- Fixed track on the front of an upright steel column, along which a hand-turned pinion moves a drill head.
- Column: 50 mm square tube, 3 mm wall, open at the top. Its front face is free from 120 to 900 mm above the floor and may be drilled from either side.
- Pinion: module 2, 13 teeth, 20 degrees, profile shift +0.3, 22 mm wide. Its axis is 23.9 mm in front of the column's face and travels from 294 to 794 mm above the floor.
- The carriage passes over with a free space 24 mm wide and 14 mm deep from the column's face.
- Force along the track: up to 2,360 N.
- Wet concrete slurry, little care.
- 3,000 a year.

The pinion's size sets module 2. I take 20 x 12 mm bright C45 bar, which fits the carriage's space. The pitch line is then 10 mm from the column, and the pinion runs 0.3 mm further out than close mesh, which allows for the tube's tolerance.

With the whole 2,360 N at the tip of one tooth, 4.5 mm high and 4.84 mm thick at the root, bending is 6 x 2,360 x 4.5 / (20 x 4.84²) = 136 MPa. The core carries that. The teeth are induction hardened against slurry, and the bar is blackened.

Screw heads on the toothed side would meet the pinion, so four M6 threads take screws from inside the tube. They lie beyond the pinion's track, two at each end, and come out in tooth gaps. That makes the rack 110 teeth or 691 mm long, from 187 to 879 mm above the floor.

CAD program (FreeCAD, mm):

```python
"""Rack. Along x, teeth up.

On the column x points up from the rack's lower end, 187.5 mm above the floor, and z points forward from the column's face.
"""

import math
import FreeCAD as App
import Part
from FreeCAD import Vector

RACK_MODULE = 2
RACK_TEETH = 110
RACK_WIDTH = 20
RACK_HEIGHT = 12
RACK_PITCH = math.pi * RACK_MODULE
RACK_SCREWS = [(k + 0.5) * RACK_PITCH for k in (3, 11, 100, 107)]  # beyond the pinion's track, from inside the column
BACKLASH = 0.06  # modules, off each wheel
RACK_LENGTH = RACK_TEETH * RACK_PITCH


def slope(degrees):
    return math.tan(math.radians(degrees))


depth = 2.25 * RACK_MODULE
floor = (RACK_PITCH / 2 + BACKLASH * RACK_MODULE) / 2 - 1.25 * RACK_MODULE * slope(20)
mouth = floor + depth * slope(20)

profile = [(0, 0), (0, RACK_HEIGHT)]
for k in range(RACK_TEETH):
    x = (k + 0.5) * RACK_PITCH
    profile += [
        (x - mouth, RACK_HEIGHT),
        (x - floor, RACK_HEIGHT - depth),
        (x + floor, RACK_HEIGHT - depth),
        (x + mouth, RACK_HEIGHT),
    ]
profile += [(RACK_LENGTH, RACK_HEIGHT), (RACK_LENGTH, 0)]

outline = Part.makePolygon([Vector(x, -RACK_WIDTH / 2, z) for x, z in profile + profile[:1]])
rack = Part.Face(outline).extrude(Vector(0, RACK_WIDTH, 0))
screws = [Part.makeCylinder(6 / 2, RACK_HEIGHT, Vector(x, 0, 0)) for x in RACK_SCREWS]

result = rack.cut(screws)
Part.show(result)
```
